- Role: sits still on a track wheel's axle, holds the standing half of a metal face seal, and spaces the bearing from the bogie's side plate.
- Datum: the wheel's middle, measured along the axle.
- Axle: 50.015 mm across. Oil must not pass along it.
- Bearing inner ring ends at 94.75 mm. The side plate begins at 128 mm and is clamped toward it.
- Seal: type DF, 76 × 102 × 22 mm, with its sliding plane at 107 mm. The standing half needs a square-cornered housing, 102 mm across, whose floor is at 118 mm.
- The turning wheel's nave ends at 112 mm, its rim at 115 mm. Round the seal it has a recess 116 mm across, with its floor at 106 mm.
- Side force through the stack: 29 kN.
- Mud packs against the outside.
- Needed: 2,560 a year.

One ring has to do three jobs: carry the clamping force, house the seal and keep coarse mud off it. It is C45, turned from tube. The seal's seat is a deep ring groove between sleeve and rim.

The sleeve is 66 mm across and runs from the bearing to the seal's floor. It passes the force straight to the inner ring, and leaves 5 mm all round to the 76 mm seal ring. The 49.97 mm bore is a press fit on the axle, so no oil creeps out.

A 10 mm thick flange backs the seal and bears on the side plate. Its rim is 114 mm across and reaches in to 108 mm. There it runs inside the wheel's recess with 1 mm of gap round it and 2 mm at its end. Dirt has to turn two corners before it meets the seal.

The outer corner next to the plate has a 3 mm chamfer.

CAD program (build123d, mm):

```python
"""Collar. Its sleeve bears on the cone, and its rim holds the standing half of the face seal."""

from types import SimpleNamespace
from build123d import *

LEAD = 1  # lead-in chamfer
PLATE_IN = 128
ROAD_NAVE = SimpleNamespace(d=126, neck=100, bearing=(50, 90, 24.75, 23, 19), seat_floor=70, abutment=80, shim=(50.2, 62, 1),  # 32210
                            axle=60, axle_fillet=0, spigot=40, seal_bore=102, seal_ring=(76, 98, 84, 3, 9), collar=114, sleeve=66)
IDLER_NAVE = SimpleNamespace(d=146, neck=116, bearing=(60, 110, 38, 38, 29), seat_floor=57, abutment=96, shim=(63, 69, 1),  # 33212, each with a static rating of 236 kN; shoulder and shim stay inside its cage
                             axle=69, axle_fillet=1.5, spigot=45, seal_bore=122, seal_ring=(96, 118, 104, 3, 9), collar=134, sleeve=76)
SEAT_GRIP, SHAFT_GRIP = 0.03, 0.015  # N7 bores and k5 shafts
WHEEL_SEAL_PLANE = 107
WHEEL_SEAL_HALF = 11
LABYRINTH = 1  # a collar's rim runs inside the nave with that gap
for nave in (ROAD_NAVE, IDLER_NAVE):
    nave.seat, nave.journal, nave.recess = nave.bearing[1] - SEAT_GRIP, nave.bearing[0] + SHAFT_GRIP, nave.collar + 2 * LABYRINTH
    nave.cone_back = nave.seat_floor + nave.bearing[2]
    nave.shoulder = nave.cone_back - nave.bearing[3]
    nave.shim_shoulder = nave.shoulder - nave.shim[2]
COLLAR_FLOOR = WHEEL_SEAL_PLANE + WHEEL_SEAL_HALF
COLLAR_RIM = WHEEL_SEAL_PLANE + LABYRINTH


def half_section(*corners):
    """Half the section of a round piece, from corners (diameter, z), (diameter, z, chamfer) or (diameter, z, 0, radius)."""
    with BuildSketch(Plane.XZ) as section:
        with BuildLine():
            Polyline(*[(d / 2, z) for d, z, *_ in corners], close=True)
        make_face()
        for d, z, *edge in corners:
            if edge:
                corner = section.vertices().sort_by_distance((d / 2, z, 0))[0]
                chamfer(corner, edge[0]) if edge[0] else fillet(corner, edge[1])
    return section.sketch


nave = ROAD_NAVE

bore = nave.bearing[0] - SEAT_GRIP  # pressed on, so that no oil passes
with BuildPart() as collar:
    revolve(half_section((bore, nave.cone_back, 0.5), (nave.sleeve, nave.cone_back, LEAD), (nave.sleeve, COLLAR_FLOOR), (nave.seal_bore, COLLAR_FLOOR), (nave.seal_bore, COLLAR_RIM, LEAD),
                         (nave.collar, COLLAR_RIM, 0.5), (nave.collar, PLATE_IN, 3 * LEAD), (bore, PLATE_IN)), Axis.Z)

result = collar.part
```
